The main circuit board of a plotter kit, 80 mm high and 60 mm wide, is to stand upright behind the frame's rear beam. The beam is only 24 mm high, and its middle is the datum.

The board's four 4.2 mm holes lie 24 mm above and below that line and 8 mm to each side, so they miss the beam. This part joins the two. The beam offers two M4 threads on its middle line, 40 mm to each side. The table is 55 mm below the line, and paper must slide under. Pupils push plugs into the board's left, right and top edges, and no metal may touch its solder joints. It is used indoors, and 2,000 are needed a year.

The board needs a backing that reaches past the beam above and below, and one that cannot short its solder joints. A flat sheet of acrylic does both. At 2,000 a year a laser cuts it with all its holes and no tool, and the masking film protects it on the way.

The plate is 90 mm wide, 104 mm high and 3 mm thick. It covers the whole board and ends 52 mm below the beam's middle, which leaves 3 mm over the table for paper.

Two 4.1 mm holes at 40 mm to each side meet the beam's threads. They lie outside the 60 mm board, so a key reaches those screws with the board in place. Plugs push along the plate, in its own plane, and hardly bend it.

The board's own four holes lie 12 mm beyond the beam's edges, so there is room behind them for the ends of snap rivets. The other holes follow an 8 mm grid, and the corners have a 13 mm radius.

The model, in build123d:

```python
"""Board plate."""

from build123d import *

GRID = 8
HOLE = 4.1
ACRYLIC = 3
PANEL_W, PANEL_H, PANEL_CORNER = 90, 104, 13
PANEL_SCREW = 40
PANEL_HOLES = ([(k * GRID, s * 48) for k in range(-4, 5) for s in (-1, 1)]
               + [(i * u, j * v) for u, v in ((32, 40), (32, 32), (40, 32), (40, 24), (8, 24), (8, 32)) for i in (-1, 1) for j in (-1, 1)]
               + [(-PANEL_SCREW, 0), (PANEL_SCREW, 0)])


def panel_outline():
    with BuildSketch() as outline:
        RectangleRounded(PANEL_W, PANEL_H, PANEL_CORNER)
        with Locations(*PANEL_HOLES):
            Circle(HOLE / 2, mode=Mode.SUBTRACT)
    return outline.sketch


with BuildPart() as plate:
    extrude(panel_outline(), amount=ACRYLIC)

result = plate.part
```
